A dust collector has a spare hose inlet that most customers never use. It needs a removable cover, 120 a year.

Datum: centre of the inlet, on a flat painted steel wall.

- The hole is 33 mm across.
- Three M4 threads lie on a 53 mm circle, at 30°, 150° and 270°. They are the same ones a hose spigot would use later.
- Above, another spigot's flange begins 45 mm from the centre. To one side, the wall bends away at 39 mm.
- Inside, the pressure falls to 16 kPa below the room's.
- The cover comes off with a hand tool and is handled with bare hands.

Vacuum holds this cover on: 0.016 MPa over a 33 mm hole is 14 N, pulling it against the wall. It needs flatness more than strength, so a plain piece of 2 mm DC01 is enough. It is laser-cut, tumbled to take the edges off for bare hands, and zinc plated.

I make it 68 mm square with 4 mm corner radii. That overlaps the hole by 17.5 mm at the sides and leaves 5 mm of metal outside the lowest screw hole. Its edge stays 11 mm from the neighbouring flange and 5 mm from the bend. Three 4.5 mm holes match the existing threads. There is no gasket groove or formed rim; the wide metal lap has to limit the leak.

CAD program (FreeCAD, mm):

```python
"""Inlet blank."""

import math
import FreeCAD as App
import Part
from FreeCAD import Vector

SHEET = 2  # thickness of the cover
CLEAR = {3: 3.4, 4: 4.5, 5: 5.5, 6: 6.6, 8: 9, 10: 11}


def span(length, middle=0):
    return (middle - length / 2, middle + length / 2)


def circle_of(d, count, start=0):
    turns = [math.radians(start + 360 * k / count) for k in range(count)]
    return [(d / 2 * math.cos(a), d / 2 * math.sin(a)) for a in turns]


STUB_SCREWS = circle_of(53, 3, 30)


def plate(xs, ys, radius, t, holes=()):
    """A flat piece with holes [(diameter, places), ...]."""
    part = Part.makeBox(xs[1] - xs[0], ys[1] - ys[0], t, Vector(xs[0], ys[0], 0))
    corners = [e for e in part.Edges if e.BoundBox.ZLength > t / 2]
    part = part.makeFillet(radius, corners)
    for d, places in holes:
        for x, y in places:
            part = part.cut(Part.makeCylinder(d / 2, t + 2, Vector(x, y, -1)))
    return part


def make_inlet_blank():
    return plate(span(68), span(68), 4, SHEET, [(CLEAR[4], STUB_SCREWS)])


result = make_inlet_blank()
Part.show(result)
```
